The rear end of a vehicle's conveyor deck needs a skin above a low hood that people reach over. Distances are from the vehicle's middle to the rear, heights from the floor.

- Two frame plates carry it. The lower one's face is at 580.5 mm, 302 to 334 high, with M5 threads at 318 high, 0 and ±260 mm across. The upper one's face is at 718.5 mm, 512 to 649 high, with M5 threads at 639 high, ±258 mm across.
- Corner covers and side cheeks begin at ±283.5 mm across.
- The hood's top is at about 250 mm. Keep 90 mm free above it at 600 mm, and 200 mm at 710 mm.
- Nothing may reach beyond 725 mm, screw heads included.

It carries only itself. 100 a year.

The two frame plates stand 138 mm apart in depth, and the space over the hood has to stay open. So the skin runs up the lower plate, slopes outward and then rises along the upper one.

It is one sheet of 1.52 mm DC01 with two bends, at 336 and 490 mm high. The slope leaves about 100 mm over the hood at 600 mm and 230 mm at 710 mm. The bends also stiffen the sheet across its 566 mm width, so it needs no ribs between the plates.

The width leaves 0.5 mm to the cheeks on each side. The top edge is at 650 mm, just over the upper plate.

Five 5.5 mm holes take M5 screws, three below and two above. All are reached from the rear. At 100 a year, laser and brake need no tooling of their own.

The part in CadQuery (millimetres):

```python
"""Rear cover."""

import math

import cadquery as cq

SKIN = 1.52
BEND_RADIUS = 1.6
CLEAR = 5.5
COVER_BOTTOM = 300
END_Y = 720
END_X = 283.5
END_TOP = 650
UNDERCUT_Y, UNDERCUT_Z = 582, (336, 490)
END_HIGH_SCREWS, END_LOW_SCREWS = [(-258, 639), (258, 639)], [(x, 318) for x in (-260, 0, 260)]

# Bent sheet: its section lies to the left of path, with one radius inside every bend.
path = [(UNDERCUT_Y, COVER_BOTTOM + 2), (UNDERCUT_Y, UNDERCUT_Z[0]), (END_Y, UNDERCUT_Z[1]), (END_Y, END_TOP)]
bend = math.atan2(END_Y - UNDERCUT_Y, UNDERCUT_Z[1] - UNDERCUT_Z[0])
rise = SKIN * math.tan(bend / 2)
far = [(y - SKIN, z + dz) for (y, z), dz in zip(path, (0, rise, rise, 0))]


def corner(point):
    """Selects the bend edge that runs along x through (y, z)."""
    return cq.selectors.NearestToPointSelector((0, *point))


result = (
    cq.Workplane("YZ")
    .polyline(path + far[::-1])
    .close()
    .extrude(END_X - 0.5, both=True)
    .edges("|X")
    .edges(corner(path[1]) + corner(far[2]))
    .fillet(BEND_RADIUS)
    .edges("|X")
    .edges(corner(far[1]) + corner(path[2]))
    .fillet(BEND_RADIUS + SKIN)
)

# Screw holes
screws = (
    cq.Workplane("XZ", origin=(0, END_Y + 1, 0))
    .pushPoints(END_HIGH_SCREWS + END_LOW_SCREWS)
    .circle(CLEAR / 2)
    .extrude(END_Y - UNDERCUT_Y + SKIN + 2)
)
result = result.cut(screws)
```
